A toy's head is turned by a gear that must let go when a child forces the head. This part couples the gear to the neck shaft. Heights are from the gear's underside, downwards.
- Gear: nylon, bore 12.2 mm, runs free on the shaft. Its underside will be cut to match this part. Its top rubs on a shaft collar 15.6 mm across.
- Shaft: 10.5 mm core with two opposite keys, 3.2 and 2.2 mm wide, reaching 12 mm diameter. The part must slide on them.
- Spring: 14.6 mm outside, 0.9 mm wire. It pushes up with 8 N when its top is 3 mm down, and has travel to spare.
- A neighbouring gear's tips pass 8.15 mm from the axis.
- Let go at 0.05 to 0.1 N m, either way round, and catch again by itself.
- Greased, indoors. 100,000 a year.

The slip torque settles the teeth. Twelve ridges with 30° flanks stand 0.6 mm high at a mean radius of 7 mm. With friction of 0.2 they give 8 × 7 × tan(30° + 11°) = 49 N mm, and the gear's rubbing on the collar adds about 11. Friction on the keys brings it to roughly 0.08 N m, to be tested. The flanks are symmetrical, so it slips alike both ways, and it catches again every 30°.

The ring is 3 mm thick, which puts the spring at its 8 N. It is 15.6 mm across and so clears the passing gear by 0.35 mm. The bore follows the shaft's core and both keys with 0.1 mm of play on the diameter. Two opposite keys drive it as a pair, without a side force that would jam it as it slides.

It is injection moulded in acetal, which slides well on nylon and needs no finishing of the teeth.

The part in build123d (millimetres):

```python
"""Clutch ring. z = 0 is its flat underside, 3 mm below the gear's underside, and z runs up toward the gear."""

import math
from functools import cache
from build123d import *

RUN = 0.1  # play on the diameter over the shaft's core and keys, which are greased
SHAFT_D = 12
SHAFT_CORE = 10.5
SHAFT_KEYS = (3.2, 2.2)
NECK_GEAR_Z, CLUTCH_Z, CLUTCH_D, CLUTCH_TEETH, TOOTH_RISE, TOOTH_FLANK = 172.4, 169.4, 15.6, 12, 0.6, 30
X = Vector(1, 0, 0)
Z = Vector(0, 0, 1)


def slope(degrees):
    return math.tan(math.radians(degrees))


def post(at, way, d, length, draft=0.0):
    """A round post or pin from a point; with draft it grows along its way."""
    place, far = Plane(origin=at, x_dir=Plane((0, 0, 0), z_dir=way).x_dir.rotate(Axis((0, 0, 0), way), 37), z_dir=way), d / 2 + length * slope(draft)
    return Solid.make_cone(d / 2, far, length, place) if draft else Solid.make_cylinder(d / 2, length, place)


def prism(points, way, length, draft=0.0):
    """A polygon drawn out along way; with draft it shrinks."""
    face = Face(Wire.make_polygon(points))
    if not draft:
        return Solid.extrude(face, way * length)
    points, moved, turn = [Vector(p) for p in points], [], 1 if face.normal_at().dot(way) > 0 else -1
    for a, b, c in zip(points[-1:] + points, points, points[1:] + points[:1]):
        m, n = (way.cross((q - p).normalized()) * turn for p, q in ((a, b), (b, c)))
        moved.append(b + way * length + (m + n) * (length * slope(draft) / (1 + m.dot(n))))
    walls = [Face(Wire.make_polygon([points[k - 1], points[k], moved[k], moved[k - 1]])) for k in range(len(points))]
    return Solid(Shell([face, *walls, Face(Wire.make_polygon(moved))])).fix()


def keyed(start, way, length, more=0.0, draft=0.0):
    """The neck shaft's section from a height, along z: a wide key toward -y and a narrow one toward +y, so that all goes on one way round."""
    at = Z * start
    keys = [prism([at + Vector(a * (wide / 2 + more), s * b, 0) for a, b in ((-1, 2), (1, 2), (1, 8), (-1, 8))], way, length, draft) for s, wide in zip((-1, 1), SHAFT_KEYS)]
    return post(at, way, SHAFT_CORE + 2 * more, length, -draft) + [key & post(at, way, SHAFT_D + 2 * more, length, -draft) for key in keys]


def clutch_teeth(inner, outer):
    half = (TOOTH_RISE + 0.2) / slope(TOOTH_FLANK)
    ridge = prism([(inner, -half, -0.2), (inner, half, -0.2), (inner, 0, TOOTH_RISE)], X, outer - inner)
    return [ridge.rotate(Axis.Z, k * 360 / CLUTCH_TEETH) for k in range(CLUTCH_TEETH)]


@cache
def make_clutch_ring():
    high = NECK_GEAR_Z - CLUTCH_Z
    with BuildPart() as ring:
        Cylinder(CLUTCH_D / 2, high, align=(Align.CENTER, Align.CENTER, Align.MIN))
        with Locations((0, 0, high)):
            add(clutch_teeth(SHAFT_D / 2 + 0.3, CLUTCH_D / 2 - 0.15))
        add(keyed(-1, Z, high + 3, RUN / 2), mode=Mode.SUBTRACT)
    return ring.part


result = make_clutch_ring()
```
